- One half of the joint between a landing leg and its skid. Two halves close round both tubes, and one drawing must serve for both.
- Datum: where the two axes cross. The skid is an 18 mm aluminium tube with a 3 mm wall, and the leg is a 20 mm carbon tube with a 2 mm wall, square to it.
- The leg's end is 11 mm from the datum. Its 3.2 mm cross hole is 21 mm from the datum, square to both axes.
- The skid has a 3.2 mm hole through both walls at the datum, in the same direction. It must not turn or slide.
- A foam pad 36 mm across, round the skid, begins 16 mm from the datum.
- A nose-first landing can press one leg into its joint with 467 N and pull on the other with 232 N.
- Stones, mud, chemicals.
- 16,000 halves a year.

Two like halves, split in the plane of both axes, need one mould with no side cores, since both tube seats open toward the parting. Glass-filled nylon takes knocks and chemicals without rusting.

The leg seat is 22 mm deep, with a 2.3 mm wall. Its end stands on a solid floor, and 467 N over the tube's 113 mm² is only 4 MPa in the tube. The floor has 1° of draft, so the end bears first at its two outer edges. At 100 MPa, about what damp glass-filled nylon stands, 467 N needs 4.7 mm², which the end finds once it has sunk 0.01 mm. The skid's barrel is 30 mm long and 24 mm across, which stops 1 mm short of the pad.

Three M3 screws close the halves across a 0.8 mm gap, so they grip the tubes before they meet. Two sit beside the leg, 23 mm up, where their lugs pass above the pad. The third goes through the leg's cross hole and takes the 232 N pull, about 19 MPa on the tube's walls.

A moulded peg, 3 mm across and 2 mm long, enters the skid's hole from each side, so no screw has to pass through the skid. Hexagon pockets hold the nuts or the screw heads.

The part in FreeCAD (millimetres):

```python
"""Tee. One of a tee's two like halves, which three screws draw onto the leg and the skid. The skid runs along y through the origin, and the leg stands on z."""

import math
import FreeCAD as App
import Part
from FreeCAD import Vector

DRAFT = 1
M3_CLEAR = 3.4
SKID_D = 18
LEG_D = 20
LEG_HOLE = 3.2
PINCH_D = 9
PINCH_W = 12
PINCH_GRIP = 9
NUT_POCKET = 5.7  # across flats, in the outer face at each screw: it takes the nut or the head
TEE_D, TEE_H, TEE_BARREL, TEE_FLOOR, TEE_GAP, TEE_SCREW, TEE_WEB = 24.6, 33, (24, 30), 11, 0.8, (14.7, 23), 2.4
TEE_PIN_Z, TEE_PIN_OUT = 21, 14  # a screw through both halves pins the leg
TEE_PEG = (3, 2)  # pegs that pin the skid
X, Y = Vector(1, 0, 0), Vector(0, 1, 0)


def sin(angle):
    return math.sin(math.radians(angle))


def cos(angle):
    return math.cos(math.radians(angle))


def tan(angle):
    return math.tan(math.radians(angle))


def outline(points, z=0, inset=0):
    """A closed polygon at height z, drawn in by inset. The points are convex and run anticlockwise."""
    corners = [Vector(a, b, z) for a, b in points]
    drawn = []
    for i, corner in enumerate(corners):
        u = (corner - corners[i - 1]).normalize()
        v = (corners[(i + 1) % len(corners)] - corner).normalize()
        drawn.append(corner + (v - u) * (inset / u.cross(v).z))
    return Part.makePolygon([*drawn, drawn[0]])


def drafted(points, height, taper, z=0):
    """A prism that stands on a polygon at height z and narrows by taper."""
    return Part.makeLoft([outline(points, z), outline(points, z + height, height * tan(taper))], True, True)


def slot(length, radius, z=0):
    """A slot's outline at height z, with length between the centres of its ends."""
    a, r = length / 2, radius
    return Part.Wire([
        Part.LineSegment(Vector(-a, -r, z), Vector(a, -r, z)).toShape(),
        Part.Arc(Vector(a, -r, z), Vector(a + r, 0, z), Vector(a, r, z)).toShape(),
        Part.LineSegment(Vector(a, r, z), Vector(-a, r, z)).toShape(),
        Part.Arc(Vector(-a, r, z), Vector(-a - r, 0, z), Vector(-a, -r, z)).toShape(),
    ])


def mirrored(half):
    return [*half, *[(-a, b) for a, b in half[::-1]]]


def nut_pocket():
    """Hexagon pocket in the face of a lug whose screw runs along z, with its middle at the origin."""
    r = NUT_POCKET / 2 / cos(30)
    hexagon = [(r * cos(60 * i), r * sin(60 * i)) for i in range(6)]
    return drafted(hexagon, PINCH_W / 2, -2 * DRAFT, PINCH_GRIP / 2)


def tee_bores():
    """The leg's and the skid's seats in a tee. The floor under the leg has draft."""
    leg = Part.makeCylinder(LEG_D / 2, 2 * TEE_H)
    above = Part.makeBox(2 * LEG_D, 2 * LEG_D, 2 * TEE_H, Vector(-1.5 * LEG_D, -LEG_D, 0))
    above.Placement = App.Placement(Vector(LEG_D / 2, 0, TEE_FLOOR), App.Rotation(Y, -DRAFT)) * above.Placement
    skid_l = 3 * TEE_BARREL[1]
    skid = Part.makeCylinder(SKID_D / 2, skid_l, Vector(0, -skid_l / 2, 0), Y)
    return [leg.common(above), skid]


(barrel_d, barrel_l), (screw_y, screw_z), (peg_d, peg_l) = TEE_BARREL, TEE_SCREW, TEE_PEG
# the seam's x runs along y, its y along z and its normal along x
seam = App.Placement(Vector(TEE_GAP / 2, 0, 0), App.Rotation(Vector(1, 1, 1), 120)).toMatrix()
screws = [App.Placement(Vector(0, side * screw_y, screw_z), App.Rotation(Y, 90)) for side in (1, -1)]
pin = App.Placement(Vector((TEE_D - PINCH_GRIP) / 2, 0, TEE_PIN_Z), App.Rotation(Y, 90))

tee = Part.makeCylinder(TEE_D / 2, TEE_H)
tee = tee.fuse(Part.makeCylinder(barrel_d / 2, barrel_l, Vector(0, -barrel_l / 2, 0), Y))
half = drafted(mirrored([(barrel_l / 2, -barrel_d), (barrel_l / 2, TEE_H)]), barrel_d, DRAFT)
tee = tee.common(half.transformed(seam))

web = drafted(mirrored([(barrel_l / 2 - 1, barrel_d / 2 - 2), (screw_y + 1, screw_z), (TEE_D / 2 - 0.5, TEE_H - 1)]), TEE_WEB, DRAFT)
lug_h = (PINCH_W - TEE_GAP) / 2
lugs = Part.makeLoft([slot(2 * screw_y, PINCH_D / 2), slot(2 * screw_y, PINCH_D / 2 - lug_h * tan(2 * DRAFT), lug_h)], True, True)
lugs.translate(Vector(0, screw_z, 0))
boss = Part.makeCone(PINCH_D / 2 + TEE_PIN_OUT * tan(2 * DRAFT), PINCH_D / 2, TEE_PIN_OUT - TEE_GAP, Vector(TEE_GAP, 0, TEE_PIN_Z), X)
for piece in (web.transformed(seam), lugs.transformed(seam), boss):
    tee = tee.fuse(piece).removeSplitter()

cuts = tee_bores()
for screw in screws:
    cuts.append(Part.makeCylinder(M3_CLEAR / 2, 2 * PINCH_W, screw.Base - X * PINCH_W, X))
    cuts.append(nut_pocket().transformed(screw.toMatrix()))
cuts.append(Part.makeCylinder(LEG_HOLE / 2, PINCH_W, pin.Base, X))
cuts.append(nut_pocket().transformed(pin.toMatrix()))
for piece in cuts:
    tee = tee.cut(piece)

tee = tee.fuse(Part.makeCylinder(peg_d / 2, peg_l + 0.5, Vector(SKID_D / 2 - peg_l, 0, 0), X))

result = tee.removeSplitter()
Part.show(result)
```
